This is the outer shell of a survey aircraft's port aileron; plywood ribs and a spruce trailing-edge strip are glued inside it. It swings ±20° on a 3 mm rod that lies 10.6 mm above the wing's flat underside.

The bay in the wing is 781.5 mm long. Behind the hinge line there are 91 mm to the trailing edge, and the upper surface must fall at 12° to continue the wing's. The wing's skin ends 7 mm ahead of the hinge line, so the nose must stay round about the rod. From the bay's inner end, 3 mm hinge tongues reach the rod at 218.5 and 498.5 mm, and a 2 mm control horn enters from below at 280 mm, between 3 and 19 mm behind the hinge line. The servo can twist the aileron with 2 N m. It flies in damp air; 50 are needed a year.

The shell must be light, stiff in twist and round at the nose. One sheet of 0.6 mm birch plywood, wrapped from the lower trailing edge round the nose to the upper one, does all three.

The nose is an arc of 10.6 mm radius about the rod, so its gap to the wing stays the same at every angle. Bending the sheet that far strains its faces by 0.3 / 10.3 = 2.9%, so it is steamed first. A 1 mm sheet would need 5%.

Closed by the trailing-edge strip, the section encloses about 1,150 mm². The servo's 2 N m then puts 2,000 / (2 × 1,150 × 0.6) = 1.4 MPa of shear in the skin. At each nose slot the section is open for 5 mm. There the two flat sides carry the twist across, each 10.3 mm from the rod's axis: 2,000 / (2 × 10.3) = 97 N each, or 97 / (88 × 0.6) = 1.8 MPa on average.

The shell is 780.5 mm long, with 0.5 mm free at each end. Two 5 mm slots in the nose clear the tongues, and a slot 2.2 mm wide admits the horn. The laser cuts them in the flat blank. Paint keeps out damp.

CAD program (build123d, mm):

```python
"""Port aileron.

x runs outboard from the aircraft's centreline, with the bay's inner end at x = 611.5;
y runs aft from the hinge line, and z up from the wing's flat underside.
"""

from build123d import *

SUB = Mode.SUBTRACT
GLUE = 0.1
HALF_SPAN = 1400
END_PLATE_T = 4
PANEL, SKIN, RIB_T = HALF_SPAN - END_PLATE_T, 0.6, 3
ARC_GAP = 1
HINGE_Z = 10.6
SURFACE_CHORD = 91
SURFACE_SLOPE = 12
SURFACE_GAP = 0.5
WING_RIBS = (95, 390, 610, 830, 1110, PANEL - RIB_T / 2)
TAIL_HALF = 495
TAIL_RIBS = (60, 270, TAIL_HALF - RIB_T / 2)
ARM_T = 2
BAY_FRAME = 60
FLAP_X, AILERON_X, ELEVATOR_X = (rib + RIB_T / 2 + BAY_FRAME for rib in (WING_RIBS[1], WING_RIBS[3], TAIL_RIBS[0]))


def block(x, y, z, mode=Mode.ADD):
    """A box between two values on each axis."""
    with Locations(tuple(sum(r) / 2 for r in (x, y, z))):
        Box(*(abs(r[1] - r[0]) for r in (x, y, z)), mode=mode)


def contour(start, first, arcs, last, inset):
    """From the underside's rear edge forward, round the nose and back along the top."""
    with BuildLine() as line:
        run = Line((start, inset), (start - first, inset))
        for k, (r, turn) in enumerate(arcs):
            arc = JernArc(run @ 1, run % 1, r - inset, -turn)
            run = Line(arc @ 1, arc @ 1 + (arc % 1) * (ARC_GAP if k < len(arcs) - 1 else last))
    return line.edges(), Vector(start, inset), run @ 1


def skin_face(*shape):
    (outer, a, b), (inner, c, d) = contour(*shape, 0), contour(*shape, SKIN)
    return Face(Wire([*outer, *inner, Edge.make_line(a, c), Edge.make_line(b, d)]))


AILERON = ((WING_RIBS[2] + RIB_T / 2 + SURFACE_GAP, WING_RIBS[5] - RIB_T / 2 - SURFACE_GAP), WING_RIBS[3:5], AILERON_X)
SURFACE_SHAPE = (SURFACE_CHORD, SURFACE_CHORD, ((HINGE_Z, 180 + SURFACE_SLOPE),), SURFACE_CHORD - 0.5)
NOSE_SLOT, NOSE_SLOT_Y, HORN_Y = RIB_T + 2, 3, (3, 19)
surface = AILERON
side = 1

(a, b), tongues, horn = surface
with BuildPart() as skin:
    extrude(Plane.YZ.offset(side * a) * skin_face(*SURFACE_SHAPE), b - a, dir=(side, 0, 0))
    for x in tongues:
        block((side * x - NOSE_SLOT / 2, side * x + NOSE_SLOT / 2), (-2 * HINGE_Z, NOSE_SLOT_Y), (-1, 3 * HINGE_Z), SUB)
    block((side * horn - ARM_T / 2 - GLUE, side * horn + ARM_T / 2 + GLUE), (HORN_Y[0] - GLUE, HORN_Y[1] + GLUE), (0, SKIN), SUB)

result = skin.part
```
